Students bolt their own hardware to the top deck of a classroom robot. The deck is made of three equal pieces, so that a damaged third can be replaced alone.

Requirements, from the robot's vertical axis with x along the middle of the piece:
- Seams at ±60 degrees; everything within radius 135.
- Support on two posts with M3 threads, at radius 104 and ±24 degrees. The deck must also go on turned by 60 degrees, which puts the posts at ±36 degrees.
- A ring below joins the pieces, with M3 threads at radius 16, ±30 degrees. A strap under each seam has an M3 thread 89 along the seam and 7.5 off it.
- 50 N spread over the three pieces.
- M3 hardware in many positions without drilling, and no short circuits under bare boards.
- 3,000 a year, used indoors.

Bare boards will lie on it, so I want an insulator, and the many slots call for laser cutting. Black acrylic, 4 mm thick, does both. It is brittle, which is acceptable because six screws free one third.

Each piece carries 16.7 N. Its centre of area lies about 31 mm inside the line through the posts, so the joints below must hold 520 N mm.

The outline is a 115 mm radius sector with 0.3 mm between neighbours and a 22 mm centre hole. Eight holes of 3.6 mm take the fixing screws: two at the ring, two at the straps and two pairs for the posts, one for each way round. The play keeps screws from wedging the acrylic. Their steel heads stand 2.4 mm proud on top, and at 5.6 mm wide one can short the pins of a bare board, which the acrylic does not prevent. So plain nylon M3 spacers, 6 mm long, go with the deck, four for every board that reaches over a head. They leave 3.6 mm between head and board, and trimmed pins hang less than 3 mm. Board, spacer, deck and nut add up to 14 mm, so M3 x 16 screws go with them.

For hardware there are eleven slots, 24.5 x 3.2 mm, seven across the piece and four along it. An M3 screw can slide 21 mm in each. Fourteen 3.2 mm holes fill the places between them, the rim and the seams.

CAD program (build123d, mm):

```python
"""Deck sector."""

from math import cos, radians, sin
from build123d import *

BODY_R = 115
DECK_T = 4
M3_CLOSE = 3.2
M3_CLEAR = 3.4
SECTOR_HALF_ANGLE = 60
SEAM_GAP = 0.3
CENTRE_HOLE_D = 22
CENTRE_SCREW_R = 16
CENTRE_SCREW_ANGLE = 30
POST_R = 104
POST_ANGLE = 24  # each side of the piece's middle
TAB_ANGLE = SECTOR_HALF_ANGLE - POST_ANGLE  # the same, with the deck turned by 60 degrees
SLOT_L, SLOT_W = 24.5, 3.2
SLOT_OFFSET = 19.5
RIM_ROW_X, RIM_ROW_PITCH = 101.5, 14.4
DECK_FIELD_X = 59
DECK_SLOT_PITCH = 17
DECK_DIAMOND = 11
STRAP_SCREW = (89, 7.5)  # along the seam, off the seam
SEAM_HOLE = (102, 7.2)


def turned(point, angle):
    """A point of the plan, turned about the middle."""
    c, s = cos(radians(angle)), sin(radians(angle))
    return (point[0] * c - point[1] * s, point[0] * s + point[1] * c)


def both_sides(points):
    return [(x, side * y) for x, y in points for side in (1, -1)]


def by_seams(points):
    """Places given along and off a seam, at both seams of a sector."""
    return both_sides([turned((along, -off), SECTOR_HALF_ANGLE) for along, off in points])


CENTRE_SCREWS = both_sides([turned((CENTRE_SCREW_R, 0), CENTRE_SCREW_ANGLE)])
POST_HOLES = both_sides([turned((POST_R, 0), POST_ANGLE)])
TAB_HOLES = both_sides([turned((POST_R, 0), TAB_ANGLE)])


def sector_sketch():
    """A third of the round plate, with the seam gap and the centre hole."""
    apex = SEAM_GAP / 2 / sin(radians(SECTOR_HALF_ANGLE))
    x, y = turned((3 * BODY_R, 0), SECTOR_HALF_ANGLE)
    with BuildSketch(mode=Mode.PRIVATE) as sector:
        Circle(BODY_R)
        Polygon((apex, 0), (apex + x, -y), (apex + x, y), align=None, mode=Mode.INTERSECT)
        Circle(CENTRE_HOLE_D / 2, mode=Mode.SUBTRACT)
    return sector.sketch


with BuildPart() as deck:
    with BuildSketch():
        add(sector_sketch())
        with Locations((DECK_FIELD_X, 0)):
            SlotOverall(SLOT_L, SLOT_W, rotation=90, mode=Mode.SUBTRACT)
            with GridLocations(DECK_SLOT_PITCH, 4 * SLOT_OFFSET, 3, 2):
                SlotOverall(SLOT_L, SLOT_W, rotation=90, mode=Mode.SUBTRACT)
            with GridLocations(2 * SLOT_OFFSET, 2 * SLOT_OFFSET, 2, 2):
                SlotOverall(SLOT_L, SLOT_W, mode=Mode.SUBTRACT)
            with GridLocations(2 * SLOT_OFFSET, 0, 2, 1):
                with PolarLocations(DECK_DIAMOND, 4):
                    Circle(M3_CLOSE / 2, mode=Mode.SUBTRACT)
        with Locations((RIM_ROW_X, 0)):
            with GridLocations(0, RIM_ROW_PITCH, 1, 4):
                Circle(M3_CLOSE / 2, mode=Mode.SUBTRACT)
        with Locations(by_seams([SEAM_HOLE])):
            Circle(M3_CLOSE / 2, mode=Mode.SUBTRACT)
        # Two pairs of post holes, one for each way round of the deck
        # Steel heads stand 2.4 proud on these holes: bare boards over them go on 6 mm nylon spacers
        with Locations(CENTRE_SCREWS + POST_HOLES + TAB_HOLES + by_seams([STRAP_SCREW])):
            Circle(M3_CLEAR / 2 + 0.1, mode=Mode.SUBTRACT)
    extrude(amount=DECK_T)

result = deck.part
```
